A robot's forearm rolls in this housing, which closes the front of the elbow's gear case. Take the roll axis and the joint plane as datum, with x forward.

At x 0 the elbow has an open rim, about 194 mm wide and from z -158 to 109, with eight M8 threads, at (y, z) ±30, 95; ±83, 77; ±87, -53; ±50, -137, and 8 mm pins at ±88, 15. A countershaft's 26 x 8 mm ball bearing sits at z -81, from x 0 to 8. The forearm's 60 mm spindle runs in two taper bearings, 95 mm outside, with their outer rings' backs at x 29 and 89 and their open ends outward. An 80 x 100 x 10 mm lip seal goes ahead of the front one. The forearm's shoulder begins at x 127. Its rim has a 4 mm wide zero notch, which points to +y when the roll is at zero; the housing needs one to match.

The spindle brings up to 1,123 N m of bending. Oil must stay in; dust and coolant must stay out. The elbow's oil must be filled and drained from this side. We build 1,500 a year.

Bending governs here. With the outer rings' middles about 78 mm apart, 1,123 N m puts about 14 kN on each seat; the taper rollers' true centres lie further apart, which lowers it.

I make a wide flange with a stout round nose, sand-cast in A356 round one core, since the elbow carries its weight. A 60 mm long web between the two bearing seats gives both outer rings a shoulder. It is hollowed to about 130 mm across in the middle, where no ring sits.

The nose ends at x 125, 2 mm short of the forearm. Its front bore takes the seal, with about 24 mm of metal round it.

One pin enters a reamed hole and the other a slot, so small errors in their spacing can't jam the joint. Raised bosses give the screw heads flat seats, and three M10 oil plugs get bosses of their own. A sand-cast top is too rough for the plugs' seals to hold oil, so these three are cast 2 mm taller and milled flat, back to x 22. The joint face is milled whole, for flange sealant.

The model, in build123d:

```python
"""Tube housing. Here the joint plane lies at x 160 and the roll axis at z 115."""

import math
from collections import namedtuple
from types import SimpleNamespace as Sizes
from build123d import *

Land = namedtuple("Land", "name side corners top floor band", defaults=(0,))  # a flat; band: only a rim so wide stands there
Seat = namedtuple("Seat", "name side spots d top floor cored fit", defaults=(0, False))  # round; a fit has a lead-in at its top
DRILL_POINT = 140
Holes = namedtuple("Holes", "name side spots d top floor kind point", defaults=("drill", DRILL_POINT))  # drill, ream or tap
BACKLASH = Sizes(reducer=0.02, offset_pinion=0.12, sun_pinion=0.08, motor_pinion=0.04, counter_pinion=0.02, wheel=0.09, wrist=0.01)
Gear = namedtuple("Gear", "module teeth low high shift backlash", defaults=(0, BACKLASH.reducer))


def oblong(u0, u1, v0, v1, r=0):
    return [(u0, v0, r), (u1, v0, r), (u1, v1, r), (u0, v1, r)]


def moved(corners, at):
    return [(u + at[0], v + at[1], *r) for u, v, *r in corners]


ELBOW_RISE = 115
AXIS_4 = (0, ELBOW_RISE)
DRAFT, LEAD_IN = 1.5, 0.5
LARGE_TIGHT = 0.04
PITCH = {3: 0.5, 4: 0.7, 5: 0.8, 6: 1, 8: 1.25, 10: 1.5, 12: 1.75, 32: 1.5}
CLEAR = {3: 3.4, 4: 4.5, 5: 5.5, 6: 6.6, 8: 9, 10: 11, 12: 13.5, 16: 18.5}
NOTCH = 4  # a gauge blade so thick enters the notches on both sides of a joint when its axis is at zero


def zero_notch(side, start, end, top, floor):
    (u0, u1), (v0, v1), r = *map(sorted, zip(start, end)), NOTCH / 2
    return Land("zero notch", side, oblong(u0 - r, u1 + r, v0 - r, v1 + r, r), top, floor)


COUNTER_PINION, FOREARM_WHEEL = Gear(1, 18, 130, 152, 0, BACKLASH.counter_pinion), Gear(1, 144, 132, 150, 0, BACKLASH.wheel)


def centres(a, b):
    return a.module * (a.teeth + b.teeth) / 2


COUNTER_AT = (0, ELBOW_RISE - centres(COUNTER_PINION, FOREARM_WHEEL))
ELBOW_REAR = -48
ELBOW_FRONT = 160
ELBOW_ROWS = [(ELBOW_REAR - 3, 99, 232, 34, (-26, 104), (82, 52)), (5, 102, 236, 4, (-40, 76), (66, 43)), (70, 102, 234, -40, (-52, 34), (52, 34)),
              (118, 100, 230, -44, (-54, 30), (54, 30)), (ELBOW_FRONT + 3, 97, 224, -43, (-52, 30), (52, 30))]
CASE_SCREWS = [(side * y, z) for y, z in ((30, 210), (83, 192), (87, 62), (50, -22)) for side in (1, -1)]
CASE_DOWELS = [(-88, 130), (88, 130)]
CASE_PLUGS = [(-60, 18), (60, 18), (22, -27)]


def elbow_section(half, top, bottom, right, left):
    return [(0, bottom, 150), (left[0], bottom + 3, 24), (half, left[1], 24), (half - 1, top - 14, 26), (0, top, 300),
            (1 - half, top - 14, 26), (-half, right[1], 24), (right[0], bottom + 1, 24)]


ELBOW_FRONT_RIM = elbow_section(*ELBOW_ROWS[-1][1:])
NOSE_BACK, NOSE_EARS, NOSE_FRONT = ELBOW_FRONT, 182, 285
NOSE = [(0, 170), (90, 170), (83, 184, 10), (81, 236, 150), (74.8, 269, 30), (74.3, NOSE_FRONT + 3), (0, NOSE_FRONT + 3)]
CUP_BACKS = (189, 249)
NOSE_LUG = oblong(-13, 23, -12, 12, 10)  # over each of the upper screws
TAPER_BEARING = Sizes(bore=60, d=95, width=23, cup=17.5, rollers=22)  # 32012
DOWEL_SLOT = oblong(-5, 5, -4, 4, 4)  # one parallel pin locates the housing; the other only keeps it from turning, in a slot that points at the first
NOSE_CUTS = [
    Land("joint face", "-X", oblong(-114, 114, -56, 240, 26), NOSE_BACK - 3, NOSE_BACK),
    Seat("rear bearing", "-X", [AXIS_4], TAPER_BEARING.d - LARGE_TIGHT, NOSE_BACK, CUP_BACKS[0], 84, True),
    Seat("countershaft bearing", "-X", [COUNTER_AT], 26, NOSE_BACK, NOSE_BACK + 8, 0, True),
    Seat("bearing relief", "-X", [COUNTER_AT], 21, NOSE_BACK + 8, NOSE_BACK + 9),
    Holes("screws", "-X", CASE_SCREWS, CLEAR[8], NOSE_BACK, NOSE_EARS + 3),
    Holes("oil plugs", "-X", CASE_PLUGS, 10, NOSE_BACK, NOSE_EARS + 3, "tap"),
    Holes("parallel pin", "-X", CASE_DOWELS[:1], 8, NOSE_BACK, NOSE_BACK + 9, "ream"),
    Land("parallel pin slot", "-X", moved(DOWEL_SLOT, CASE_DOWELS[1]), NOSE_BACK, NOSE_BACK + 10),
    Seat("nose face", "+X", [AXIS_4], 160, NOSE_FRONT + 3, NOSE_FRONT, 84),
    Seat("radial seal", "+X", [AXIS_4], 100, NOSE_FRONT, NOSE_FRONT - 11, 84, True),
    Seat("front bearing", "+X", [AXIS_4], TAPER_BEARING.d - LARGE_TIGHT, NOSE_FRONT - 11, CUP_BACKS[1], 84, True),
    Seat("oil plug seats", "+X", CASE_PLUGS, 26, NOSE_EARS + 2, NOSE_EARS),  # the plugs' seals need a milled face
    zero_notch("+X", (72, ELBOW_RISE), (80, ELBOW_RISE), NOSE_FRONT, NOSE_FRONT - 6),
]


def level(axis, at):
    """The sketch plane across an axis."""
    return {"X": Plane.YZ.offset(at), "Y": Plane.XZ.offset(-at), "Z": Plane.XY.offset(at)}[axis[-1]]


def point(axis, spot, at):
    return level(axis, at).from_local_coords(tuple(spot))


def bends(corners, inset=0, least=1):
    """Start, middle and end of each rounded corner of an outline, which is first moved inward by inset."""
    spots = [Vector(c[0], c[1]) for c in corners]
    way = math.copysign(1, sum(a.cross(b).Z for a, b in zip(spots, spots[1:] + spots[:1])))
    out = []
    for k, p in enumerate(spots):
        a, b = (p - spots[k - 1]).normalized(), (spots[(k + 1) % len(spots)] - p).normalized()
        half = math.atan2(a.cross(b).Z, a.dot(b)) / 2 * way
        inward = Vector(0, 0, way).cross(a + b).normalized()
        p, r = p + inward * (inset / math.cos(half)), (*corners[k], 0)[2]
        r = r and max(r - math.copysign(1, half) * inset, least)
        reach = r * abs(math.tan(half))
        out.append((p - a * reach, p + inward * math.copysign(r / math.cos(half) - r, half), p + b * reach))
    return out


def outline(corners, inset=0):
    arcs, edges = bends(corners, inset), []
    for (start, middle, end), following in zip(arcs, arcs[1:] + arcs[:1]):
        if (end - start).length > 1e-6:
            edges.append(Edge.make_three_point_arc(start, middle, end))
        if (following[0] - end).length > 1e-6:
            edges.append(Edge.make_line(end, following[0]))
    return Wire(edges)


def sketch(axis, at, corners, inset=0):
    return level(axis, at) * Face(outline(corners, inset))


def half_section(profile):
    """The sketch of a round piece about Z, from corners (r, z)."""
    return sketch("Y", 0, profile)


def rod(axis, profile, at=(0, 0)):
    """A round body along an axis, from corners (r, place on the axis)."""
    along = point(axis, (0, 0), 1)
    return Plane(point(axis, at, 0), x_dir=(0, 0, -1) if axis[-1] != "Z" else (-1, 0, 0), z_dir=along) * Solid.revolve(half_section(profile), 360, Axis.Z)


def prism(axis, corners, start, end, inset=0):
    return Solid.extrude(sketch(axis, start, corners, inset), point(axis, (0, 0), end - start))


def stack(axis, layers, edge=0, ruled=True):
    """A loft through layers (place, corners, inset); edge rounds the rim of the last."""
    solid = Solid.make_loft([level(axis, at) * outline(*layer) for at, *layer in layers], ruled)
    along = point(axis, (0, 0), 1)
    rim = [e for e in solid.edges() if all(abs((e @ t).dot(along) - layers[-1][0]) < 1e-4 for t in (0, 0.5, 1))]
    return solid.fillet(edge, rim) if edge else solid


def pad(axis, corners, start, end, edge=0, draft=DRAFT, inset=0):
    """An outline raised from start to end with draft."""
    return stack(axis, [(start, corners, inset), (end, corners, inset + abs(end - start) * math.tan(math.radians(draft)))], edge)


def drill_depth(cut):
    """How far the drill's full diameter goes in ahead of a tap or reamer."""
    return abs(cut.top - cut.floor) + {"drill": 0, "ream": 1, "tap": 2 * PITCH.get(cut.d, 0)}[cut.kind]


def drill_size(cut):
    return {"drill": cut.d, "ream": round(cut.d - 0.2, 1), "tap": round(cut.d - PITCH.get(cut.d, 0) + 0.001, 1)}[cut.kind]


def removed(cut):
    """The solids that a machined feature takes away."""
    out = 1 if cut.side[0] == "+" else -1
    if isinstance(cut, Land):
        return [prism(cut.side, cut.corners, cut.floor, cut.top + out * 0.2)]
    r, top = cut.d / 2, cut.top + out * 0.2
    if isinstance(cut, Seat):
        mouth = [(r, cut.top - out * LEAD_IN), (r + LEAD_IN + 0.2, top)] if cut.fit else [(r, top)]
        profile = [(0, cut.floor), (r, cut.floor), *mouth, (0, top)]
    else:
        core, end = drill_size(cut) / 2, cut.top - out * drill_depth(cut)
        step = [] if cut.kind == "drill" else [(core, cut.floor), (r, cut.floor)]
        profile = [(0, end - out * core / math.tan(math.radians(cut.point / 2))), (core, end), *step, (r, top), (0, top)]
    return [rod(cut.side, profile, spot) for spot in cut.spots]


def machine(cuts):
    """Cuts the lands and seats one by one, then the holes of each kind, out of the part that is being built."""
    for cut in cuts:
        if not isinstance(cut, Holes):
            add(removed(cut), mode=Mode.SUBTRACT, clean=False)
    for kind in ("drill", "ream", "tap"):
        if holes := [hole for cut in cuts if isinstance(cut, Holes) and cut.kind == kind for hole in removed(cut)]:
            add(holes, mode=Mode.SUBTRACT, clean=False)


def tube_housing_skin():
    with BuildPart() as skin:
        add(pad("X", ELBOW_FRONT_RIM, NOSE_BACK - 3, NOSE_EARS - 7, 4, 3))
        add(rod("X", NOSE, AXIS_4))
        for spots, top in ((CASE_SCREWS, NOSE_EARS), (CASE_PLUGS, NOSE_EARS + 2)):  # the plugs' bosses have stock for milling
            add([rod("X", [(0, NOSE_BACK - 3), (13, NOSE_BACK - 3), (11, top, 2), (0, top)], at) for at in spots])
        lug = pad("X", NOSE_LUG, NOSE_BACK - 3, NOSE_EARS - 4, 2, 3)
        add([Pos(0, y, z) * Rot(math.degrees(math.atan2(z - ELBOW_RISE, y)), 0, 0) * lug for y, z in CASE_SCREWS if z > ELBOW_RISE])
    return skin.part


def tube_housing_room():
    return rod("X", [(0, 125), (43, 125), (44.5, NOSE_BACK - 3), (44, 197), (66, 199, 8), (64, 239, 8), (43.5, 241), (43, NOSE_FRONT + 3), (41, 320), (0, 320)], AXIS_4)


with BuildPart() as housing:
    add(tube_housing_skin())
    add(tube_housing_room(), mode=Mode.SUBTRACT)
    machine(NOSE_CUTS)

result = housing.part
```
